- What it does: closes the hollow underside of a pool cleaner's carrying handle, where the fingers pull.
- Datum: middle of the handle's flat underside; x along the handle, z up.
- Handle: 22.5 mm wide, 102.4 mm long without its screw tabs, walls 2.5 mm thick; two bosses for 2.9 mm screws at x ±30 mm, facing down, flush with the underside.
- Hull: side walls about 102.5 mm apart just below the handle. The hand pocket's floor is at z −44 mm, and fingers need 35 mm above it.
- Load: up to 200 N from the hand, upward against the handle.
- Sun, chlorinated water, bare wet hands.
- 24,000 a year.

The fingers' 35 mm leave 9 mm of depth. I use 6.5 mm, as a shallow tray 101.8 mm long and as wide as the handle, with 2.5 mm walls. Its rim bears on the handle all round, so the 200 N goes straight up into it, and the two screws only keep the tray on.

The screws sit in round posts. Their heads sit in wells 4 mm deep from below, clear of the fingers. The two long lower edges are rounded with 2.5 mm, because the hand pulls on them.

The joint at the rim isn't sealed, so pool water gets in, and without a drain about 6 ml would stay in the tray below the rim. Two 8 mm holes through its floor, on the centre line at x ±42 mm, let it out. Holes of 4 mm would be too small: surface tension can hold up to 7.3 mm of water in one, and from the rim to the underside there is only 6.5 mm. In an 8 mm hole it holds 3.7 mm at most, of which 2.5 mm is the floor's own thickness. So a hole that stays full leaves no more than 1.2 mm on the floor, under 2 ml. Once air breaks through a hole, though, water can stand about 3 mm deep round it, as a puddle does on flat plastic. That is up to about 4 ml, which can dry out through the holes. They are too small for an adult's fingertip.

ASA stands the sun. The tray is moulded with its parting line at the rim, against the handle, and sides that lean 2°. The gate is near one end of the side that faces the machine.

CAD program (CadQuery, mm):

```python
"""Grip base. The middle of the handle's underside, the brief's datum, lies at (0, 215.25, 169) here; the axes run the same way."""

import cadquery as cq

WALL = 2.5
DRAFT = 0.6
SMALL_CLEAR = 3.2
TROUGH_X = 51.5
DECK_Z = 169
GRIP_Y = 204
GRIP_W = 22.5
GRIP_BOTTOM = 162.5
GRIP_BASE_X = 30
DRAIN_X = 42
DRAIN_D = 8  # in a smaller hole surface tension holds the water back

y, h = GRIP_Y + GRIP_W / 2, DECK_Z - GRIP_BOTTOM
length = 2 * TROUGH_X - 1.2
pocket_r = 2
deck = cq.Workplane("XY", origin=(0, y, DECK_Z))
underside = cq.Workplane("XY", origin=(0, y, GRIP_BOTTOM))
screws = [(GRIP_BASE_X, 0), (-GRIP_BASE_X, 0)]
drains = [(DRAIN_X, 0), (-DRAIN_X, 0)]

base = deck.rect(length, GRIP_W).extrude(-h, taper=2)
base = base.faces("<Z").edges("|X").fillet(2.5)

pocket = (
    cq.Workplane("XY", origin=(0, y, DECK_Z))
    .rect(length - 2 * WALL - 2 * pocket_r, GRIP_W - 2 * WALL - 2 * pocket_r)
    .offset2D(pocket_r)
    .extrude(-(h - WALL), taper=2)
)
base = base.cut(pocket)

# screw wells and drains
base = (
    base.copyWorkplane(deck)
    .pushPoints(screws)
    .circle(10.4 / 2)
    .extrude(-(h - 1), taper=-1)
    .copyWorkplane(underside)
    .pushPoints(screws)
    .circle(6.6 / 2)
    .cutBlind(h - WALL, taper=1)
    .copyWorkplane(underside)
    .pushPoints(screws)
    .circle(SMALL_CLEAR / 2)
    .cutBlind(h)
    .copyWorkplane(underside)
    .pushPoints(drains)
    .circle(DRAIN_D / 2)
    .cutBlind(WALL + 1, taper=DRAFT)
)

result = base
```
